Design the tooth that stops a robot's column at either end of its turn. It hangs from the column and runs into a pawl on the fixed base.

Datum: the column's flat seat, facing down, 208 x 44 mm, its middle at radius 182, solid iron behind.
- Pawl: 44 wide, 25 thick, round tip, 300 from pivot to tip centre. Pivot 368 below the seat, inner face there at radius 161, leaning in 3.3°.
- At each stop the pawl is swung 10.5° and its pivot lies 6° round from the striker's middle.
- Blow: 172 kN sideways, either way, about 76 below the seat.
- Reducer flange inside: radius 162.5 down to 25; screw heads within radius 161 down to 37; body of radius 140 down to 56.
- Cables outside radius 210 from 25 down; base and its pin 88 below the seat, save the base's stem, which rises within radius 137 to 65 below it.
- 1,000 a year.

The blow decides everything. I use 42CrMo4, quenched and tempered to 34 HRC. Investment casting gives the tooth's curved flanks directly; seat and dowel holes are then ground.

A 188 x 36 mm flange, 25 thick, spreads the load on the seat. Two 16 mm dowels take the side force, 86 kN each. Their holes are 16.05, so the part slides on and both dowels soon bear. Two M16 screws resist tipping: 172 kN x 76 / 147 = 89 kN on the far one.

The neck is 36 x 72 mm and stays outside the reducer. Bending there is 172 kN x 51 mm / 31,100 mm³ = 280 MPa. The pawl bears further in than the neck's middle, and with that twist I estimate 440 MPa, to be tested.

Only 39 mm down, below the reducer's screw heads, does the tooth step inward to radius 142 to meet the pawl. Its flanks lie flat on the pawl at both stops.

CAD program (CadQuery, mm):

```python
"""Stop striker."""

import cadquery as cq

SLIP = 0.04
SNUG = 0.01
PLATE_Z = 480
STOP_PAST = 6
PAWL_X, PAWL_Z, PAWL_LEAN = 157, 112, 3.3
PAWL_L = 300
PAWL_W = 44
PAWL_SWING = 10.5
STRIKER_X, STRIKER_W, STRIKER_T = (164, 200), 188, 25
NECK_W, NECK_H, TOOTH_X, TOOTH_H = 72, 39, 142, 83
PAWL_RISE = 6  # room over the tip of the pawl, which stands higher in the middle of its swing
NECK_R = 4

CLEAR = {3: 3.4, 4: 4.5, 5: 5.5, 6: 6.6, 8: 9, 10: 11, 12: 13.5, 16: 17.5, 20: 22}


def turned(axis, angle):
    return cq.Location((0, 0, 0), axis, angle)


PAWL_PIVOT = (
    cq.Location((PAWL_X, 0, PAWL_Z))
    * turned((0, 1, 0), -PAWL_LEAN)
    * cq.Plane((0, 0, 0), (0, 0, 1), (1, 0, 0)).location
)
STRIKER_MIDDLE = sum(STRIKER_X) / 2
STRIKER_SCREWS = [(STRIKER_MIDDLE, -53), (STRIKER_MIDDLE, 53)]
STRIKER_DOWELS = [(STRIKER_MIDDLE, -76), (STRIKER_MIDDLE, 76)]
DOWEL_D, DOWEL_DEPTH = 16 + SNUG + SLIP, 18.5  # ground to slide on; blind, so that the dowels can't drop out


def striker_blank():
    inner, outer = STRIKER_X
    striker = (
        cq.Workplane("XY", origin=(STRIKER_MIDDLE, 0, -STRIKER_T))
        .box(outer - inner, STRIKER_W, STRIKER_T, centered=(True, True, False))
        .edges("|Z")
        .fillet(12)
    )
    neck = (
        cq.Workplane("XZ")
        .moveTo(outer, 0)
        .lineTo(inner, 0)
        .lineTo(inner, -NECK_H + NECK_R)
        .tangentArcPoint((inner - NECK_R, -NECK_H), relative=False)
        .lineTo(TOOTH_X, -NECK_H)
        .lineTo(TOOTH_X, -TOOTH_H)
        .lineTo(outer, -TOOTH_H)
        .close()
        .extrude(NECK_W / 2, both=True)
    )
    striker = (
        striker.union(neck)
        .edges(
            cq.selectors.BoxSelector(
                (inner - 1, -NECK_W / 2 - 1, -STRIKER_T - 1),
                (outer + 1, NECK_W / 2 + 1, -STRIKER_T + 1),
            )
        )
        .fillet(NECK_R)
    )
    for way in (-1, 1):  # the tooth's flanks lie flat on the pawl, and run round its tip into the neck
        pawl = (
            cq.Location((0, 0, -PLATE_Z))
            * turned((0, 0, 1), way * STOP_PAST)
            * PAWL_PIVOT
            * turned((0, 0, 1), way * PAWL_SWING)
        )
        striker = striker.cut(
            cq.Workplane(cq.Plane(pawl))
            .center(PAWL_L / 2 + PAWL_RISE, 0)
            .slot2D(PAWL_L + PAWL_W, PAWL_W)
            .extrude(100, both=True)
        )
    return striker


def dowel_drill():
    """A reamed blind hole, with the deeper drilled pilot and its 140 degree point."""
    r = DOWEL_D / 2
    d, deep = DOWEL_D - 0.2, DOWEL_DEPTH + 0.55
    return (
        cq.Workplane("XZ")
        .polyline(
            [
                (0, 0.5),
                (r, 0.5),
                (r, -DOWEL_DEPTH),
                (d / 2, -DOWEL_DEPTH),
                (d / 2, -deep),
                (0, -deep - 0.18 * d),
            ]
        )
        .close()
        .revolve(360, (0, 0), (0, 1))
    )


striker = (
    striker_blank()
    .faces(">Z")
    .workplane(origin=(0, 0, 0))
    .pushPoints(STRIKER_SCREWS)
    .hole(CLEAR[16])
)
for x, y in STRIKER_DOWELS:
    striker = striker.cut(dowel_drill().translate((x, y, 0)))

result = striker
```
